In a toy's gearbox one small idler swings round a driving gear and meshes with one of two outputs, depending on which way the motor turns, at about 240 rpm and with up to 11 N at the teeth when an overload clutch slips. It turns on a 2.6 mm acetal pin with a shoulder at z 0, at 6.0 mm from the 12-tooth driver and 6.5 mm from either 14-tooth output, all of module 0.5 with 20° unshifted teeth; the driver's teeth span z -0.1 to 3.55, the first output's 0.05 to 3.05 and the second's -0.65 to 2.55, and the driver's large wheel passes overhead at 3.55. The yearly need is 100,000, and the gearbox is greased once for life.

At 6.0 mm from a 12-tooth gear of module 0.5, the idler has 12 teeth too. The same count suits both outputs at 6.5 mm.

It is a plain acetal spur gear, moulded in one shot. Acetal slides well on the pin with grease, and moulding costs far less than cutting teeth at this volume. It is 3 mm wide, which leaves 0.5 mm under the wheel overhead. That wheel also keeps it on its pin, so it needs no clip.

The second output overlaps it by only 2.5 mm. There the root stress is 11 N / (2.5 × 0.5 × 0.245) = 36 MPa, a little over half of acetal's yield. The bore is 2.75 mm, 0.15 mm over the pin, so the gear spins freely. It leaves 1 mm of wall under the tooth roots. Small lead-ins at both ends help assembly.

CAD program (build123d, mm):

```python
"""Swing gear. The pin's shoulder, the brief's z 0, lies at z 11.45 here."""

from math import acos, cos, degrees, pi, radians, sin, tan
from build123d import *

def polar(radius, angle, centre=(0, 0)):
    return centre[0] + radius * cos(radians(angle)), centre[1] + radius * sin(radians(angle))


MODULE, PRESSURE_ANGLE, THINNING, TIP_LAND = 0.5, 20, 0.06, 0.22
SWING_TEETH = 12
SWING_Z = (11.5, 14.5)
SWING_PIN_D = 2.6


def turned(profile, at=(0, 0, 0), along=(0, 0, 1)):
    """A body of revolution through (diameter, station) points; its seam lies on the diagonal, clear of any parting."""
    axis = Vector(along).normalized()
    out = axis.cross(Vector(0.3, 0.5, 0.8)).normalized()
    points = [(0, profile[0][1]), *profile, (0, profile[-1][1])]
    section = Face(Wire.make_polygon([Vector(at) + out * (d / 2) + axis * s for d, s in points]))
    return Solid.revolve(section, 360, Axis(at, axis))


def half_tooth(teeth, shift, radius):
    """Half the angle that an involute tooth spans at a radius."""
    alpha, pitch = radians(PRESSURE_ANGLE), MODULE * teeth / 2
    roll = acos(min(pitch * cos(alpha) / radius, 1))
    return (MODULE * (pi / 2 + 2 * shift * tan(alpha)) - THINNING) / (2 * pitch) + tan(alpha) - alpha - tan(roll) + roll


def tip_radius(teeth, shift):
    tip = MODULE * (teeth / 2 + 1 + shift)
    while 2 * tip * half_tooth(teeth, shift, tip) < TIP_LAND:
        tip -= 0.01
    return tip


def spur(teeth, z0, z1, shift=0):
    root, tip = MODULE * (teeth / 2 - 1.25 + shift), tip_radius(teeth, shift)
    base = max(MODULE * teeth / 2 * cos(radians(PRESSURE_ANGLE)), root)
    base = root if base < root + 0.05 else base
    edges = []
    for k in range(teeth):
        at = lambda r, way, k=k: Vector(*polar(r, 360 * k / teeth + way * degrees(half_tooth(teeth, shift, r))), z0)
        edges += [Edge.make_three_point_arc(at(base, -1), at((base + tip) / 2, -1), at(tip, -1)), Edge.make_line(at(tip, -1), at(tip, 1)),
                  Edge.make_three_point_arc(at(tip, 1), at((base + tip) / 2, 1), at(base, 1)), Edge.make_line(at(root, 1), at(root, -1, k + 1))]
        if base > root:
            edges += [Edge.make_line(at(root, -1), at(base, -1)), Edge.make_line(at(base, 1), at(root, 1))]
    return Solid.extrude(Face(Wire(edges)), (0, 0, z1 - z0))


def bore(d, z0, z1, lead=0.3):
    """A hole with a lead-in at both ends."""
    return turned([(d + 2 * lead, z0 - 0.01), (d, z0 + lead), (d, z1 - lead), (d + 2 * lead, z1 + 0.01)])


with BuildPart() as gear:
    add(spur(SWING_TEETH, *SWING_Z))
    add(bore(SWING_PIN_D + 0.15, *SWING_Z, 0.15), mode=Mode.SUBTRACT)

result = gear.part
```
